Design the driving gear of a spur pair in a pool cleaner. It sits on a 6 mm steel shaft with a flat 2.3 mm from the axis, and must slide on at assembly.

The mate has 34 teeth of module 1.5, 20 degrees, with a profile shift of −0.3, in HDPE. It turns at 247 rpm when the shaft turns at 700. The centres are 34.6 mm apart.

Along the shaft, with zero at the mate's left face, the mate's teeth reach from 0 to 6. The housing's walls are at −1.2 and 7.1 at the top, and their draft takes each 0.1 mm further out beside the shaft. The shaft's flat starts at −0.9 and runs on through the right wall. Only these walls and the flat's end keep the gear in place. Round the shaft there is 11.9 mm of radius. A jammed brush puts 0.3 N m on the shaft. It runs in pool water with some sand. We need 20,000 a year.

The speeds give the count: 34 × 247/700 = 12 teeth. So few teeth would be undercut at the root. A profile shift of +0.3 is just more than the 0.298 that prevents it, and it balances the mate's −0.3. The gear is then 21.9 mm across, which leaves about 1 mm in the housing. The teeth are 0.15 mm thinner than nominal, for backlash.

It is moulded in acetal, which runs well on HDPE in water. The jam gives 0.3/0.009 = 33 N at the teeth. Over 6 mm of width, with a form factor of 0.245, that is 15 MPa. This factor is for a rounded root. Sharp corners there can double the stress or more, and acetal cracks from such notches. So the roots are rounded by 0.4 mm. The rounding ends 7.93 mm from the axis, and the mate's tips come no nearer than 34.6 − 26.55 = 8.05 mm, so they stay clear of it.

The hub is 9.6 mm thick and reaches from −0.9 to 6.8, so it runs between the walls with about 0.4 mm at each side and the teeth touch neither. Its left end just meets the end of the shaft's flat. The 6.1 mm bore with its flat slides on the shaft. A ring-shaped pocket, 3.8 mm deep, separates hub and rim, so the gear has no thick mass that would sink and distort the teeth.

The model, in CadQuery:

```python
"""Transfer gear."""

import math
import cadquery as cq

SPINDLE_D = 6
SPINDLE_FLAT = 2.3
END_PLAY = 0.3
SPUR_MODULE = 1.5
DRIVER_TEETH = 12
SPUR_SHIFT = 0.3
SPUR_BACKLASH = 0.3
ROOT_R = 0.4  # rounds the tooth roots, clear of the mate's tips
SPUR_X = 113.6
SPUR_W = 6
SHROUD_X = (112.4, 120.7)


def flatted(d, flat, z0, z1):
    """A round hole with a driving flat toward +Y."""
    half = math.sqrt((d / 2) ** 2 - flat**2)
    return (
        cq.Workplane("XY", origin=(0, 0, z0))
        .moveTo(-half, flat)
        .threePointArc((0, -d / 2), (half, flat))
        .close()
        .extrude(z1 - z0)
    )


def spur_teeth(teeth, shift):
    """The involute outline of a spur gear, with a tooth toward +X."""
    pitch = SPUR_MODULE * teeth / 2
    base = pitch * math.cos(math.radians(20))
    root = pitch + SPUR_MODULE * (shift - 1.25)
    tip = pitch + SPUR_MODULE * (shift + 1)
    thick = SPUR_MODULE * (math.pi / 2 + 2 * shift * math.tan(math.radians(20))) - SPUR_BACKLASH / 2
    start = max(root, base)

    def unrolled(r):
        angle = math.acos(min(base / r, 1))
        return math.tan(angle) - angle

    def spot(r, tooth, side):
        angle = 2 * math.pi * tooth / teeth + side * (thick / (2 * pitch) + unrolled(pitch) - unrolled(r))
        return (r * math.cos(angle), r * math.sin(angle))

    outline = cq.Workplane("XY").moveTo(*spot(start, 0, -1))
    for k in range(teeth):
        up, down = ([spot(r, k, side) for r in (start, 0.55 * start + 0.45 * tip, tip)] for side in (-1, 1))
        if k:
            outline = outline.lineTo(*up[0])
        outline = outline.threePointArc(up[1], up[2]).lineTo(*down[2]).threePointArc(down[1], down[0])
        if root < base:
            outline = outline.lineTo(*spot(root, k, 1)).lineTo(*spot(root, k + 1, -1))
    return outline.close()


def spur_hub(d):
    """A hub that ends END_PLAY short of SHROUD_X, the housing's walls; z = 0 is the gear's left face."""
    z0, z1 = SHROUD_X[0] + END_PLAY - SPUR_X, SHROUD_X[1] - END_PLAY - SPUR_X
    return cq.Workplane("XY", origin=(0, 0, z0)).circle(d / 2).extrude(z1 - z0)


root = SPUR_MODULE * (DRIVER_TEETH / 2 + SPUR_SHIFT - 1.25)
groove = (
    cq.Workplane("XZ")
    .polyline([(4.9, 0), (6.3, 0), (6.2, SPUR_W / 2 + 0.8), (5, SPUR_W / 2 + 0.8)])
    .close()
    .revolve(360, (0, 0, 0), (0, 1, 0))
)

gear = (
    spur_teeth(DRIVER_TEETH, SPUR_SHIFT)
    .extrude(SPUR_W)
    .edges("|Z")
    .filter(lambda edge: math.hypot(edge.Center().x, edge.Center().y) < root + 0.1)
    .fillet(ROOT_R)
    .union(spur_hub(SPINDLE_D + 3.6))
    .cut(flatted(SPINDLE_D + 0.1, SPINDLE_FLAT + 0.05, -5, 10))
    .cut(groove)
)

result = gear
```
